A tilting stem must push the pin of a switch block. This piece carries the stroke between them. Distances run from the stem's pivot along the axis toward the block.

- Stem: a flat foot at 0 with a dimple 3.6 across and 0.7 deep. Tilted, its rim pushes 4.5 off the axis, up to 1.86 of stroke.
- Head: a bore of 10.25 at 0, opening to 10.37 at 3.4.
- Base: a ring at 3.4, bore 7.6 and outside 10.3, that must stop the piece after 1.9 of stroke; a guide bore of 3.2 from 10.2 to 15.5.
- Return spring: outside 6.4, inside 5.4, standing on the base at 10.2.
- Block's pin: its end at 15.8, 0.1 of play wanted, in a channel 3.3 square that starts at 15.9.

The off-centre push is about 4.5 N, more in a knock. Greased, -15 to 70 °C. Yearly quantity 200,000.

The push comes 4.5 mm off centre, so the piece would tip and jam if it had one short guide. It has two: a 10 mm disc in the head's bore with about 0.12 mm a side, and a shaft in the base with 0.1 mm a side. Acetal slides well on greased metal and is moulded in one shot.

The disc is 1.5 mm thick, which leaves 3.4 - 1.5 = 1.9 mm to the ring. It takes both the rim's push and the stop. Under it a tapered hub, 5 mm across and 1 mm high, centres the spring.

The shaft tapers by 0.6° for the mould and is 3.0 mm where it enters the guide. Its last 2.5 mm is only 2.2 mm across. That end enters the block's channel with 0.55 mm a side, so a slight offset of the block cannot pinch it. The length of 15.7 mm leaves the 0.1 mm of play.

The gate sits in the middle of the face, over the stem's dimple, off both guides.

The model, in build123d:

```python
"""Plunger."""

from math import radians, tan
from build123d import *

DOWN = (0, 0, -1)
DRAFT = 1
SLIM_DRAFT = 0.6
BASE_L = 64
HEAD_Y = BASE_L / 2
SPRING_BORE_L = 5.5
GUIDE_Y = HEAD_Y - SPRING_BORE_L
PIVOT = 4.7  # the stem's pivot from the base's end face, on which the head sits
LEAD_IN = 0.3
PIVOT_Y = HEAD_Y + PIVOT
DISC_D, DISC_T, HUB_D, HUB_L, PLUNGER_D, PLUNGER_L = 10, 1.5, 5, 1, 3, 15.7
POKE_D, POKE_L = 2.2, 2.5  # the plunger's end, which follows the pin into the block


def post(d, at, way, length, draft=DRAFT):
    """A round post or core that is d across where it starts."""
    plane = Plane(at, z_dir=way)
    return Solid.make_cone(d / 2, d / 2 - length * tan(radians(draft)), length, plane) if draft else Solid.make_cylinder(d / 2, length, plane)


with BuildPart() as plunger:
    add(post(PLUNGER_D + 2 * (PIVOT_Y - GUIDE_Y) * tan(radians(SLIM_DRAFT)), (0, 0, 0), DOWN, PLUNGER_L - POKE_L, SLIM_DRAFT))
    chamfer(plunger.edges().sort_by(Axis.Z)[0], LEAD_IN)
    add(post(POKE_D, (0, 0, POKE_L - PLUNGER_L), DOWN, POKE_L))
    add(post(DISC_D, (0, 0, 0), DOWN, DISC_T))
    add(post(HUB_D, (0, 0, -DISC_T), DOWN, HUB_L, 10))

result = plunger.part
```
